How far a saw's bow rises after each cut is set by a dog on an upright bar. The bar rises with the bow, and the dog trips a fixed roller switch.

Distances are from the bar's axis.

- Slide on the 16 mm bar, which is made to 15.92 mm, and clamp at any height by hand, with an M6 knob screw. Clamped, its knob reaches 34 mm from the axis.
- Swing the switch's lever by 25°. The lever's pivot is 36 mm away. Free, its 14 mm roller is centred 16.3 mm away and 16 mm above the pivot; tripped, 25 mm away and 23 mm above.
- Pass the roller upward and downward without jamming, in case the bow overruns.
- Stay within 20 mm of the axis, where switch and bracket begin.
- Work at any angle round the bar.
- Resist wear from the roller, among chips and cutting fluid.
- One per machine, 150 a year.

Because it must work at any angle round the bar, the dog is a turned part. I make it of C45, against wear, and blacken it.

The tripped roller's near side is 25 - 7 = 18 mm from the axis, so the dog is 36 mm in diameter. It keeps 2 mm from switch and bracket. This full diameter is 18 mm long, with a ramp at each end. Both ramps start at 9 mm radius, just inside the free roller's 9.3 mm, so the roller meets a slope and no step.

The ramps differ. A rising dog pushes the roller outward and up, the way the lever swings, so the upper one can be steep: 9 mm long, at 45°. A sinking dog pushes it down, against that swing, and 45° would jam the lever. The lower ramp is therefore 25 mm long and pushes mostly outward.

The bore is 16 mm, which leaves 0.08 mm of play on the bar. An M6 thread, halfway up the full diameter, has 10 mm of wall for the knob screw.

The ramps work at any angle round the bar, but the knob does not, so that need is missed. The knob reaches 34 mm from the axis, 14 mm past where switch and bracket begin, and clamped toward them it would strike them as the bow moves. No shape of the dog cures this, because the brief sets both the knob's reach and the 20 mm. One need has to give way, and the lead engineer must choose which before the saw is used.

An M6 x 8 set screw in place of the knob would end 8 + 8 = 16 mm from the axis, 2 mm inside the dog's face, and so clear switch and bracket at any angle. But it takes a 3 mm hex key, so the dog would no longer be clamped by hand. If the knob stays, it must be clamped pointing straight away from the bracket, where it is clear, and a label beside the switch must say so. I advise the set screw, since a label can be overlooked. The dog's thread takes either.

CAD program (CadQuery, mm):

```python
"""Height dog."""

import cadquery as cq

STRIKER_D = 16
DOG_D = 36
DOG_H = 18
DOG_TIP_D = 18
DOG_RAMPS = (25, 9)

(under, over), bore, tip, r = DOG_RAMPS, STRIKER_D / 2, DOG_TIP_D / 2, DOG_D / 2
dog = (
    cq.Workplane("XZ")
    .polyline([(bore, -under), (tip, -under), (r, 0), (r, DOG_H), (tip, DOG_H + over), (bore, DOG_H + over)])
    .close()
    .revolve(360, (0, 0), (0, 1))
)
drill = cq.Workplane("XZ", origin=(0, 0, DOG_H / 2)).circle(6 / 2).extrude(DOG_D)

result = dog.cut(drill)
```
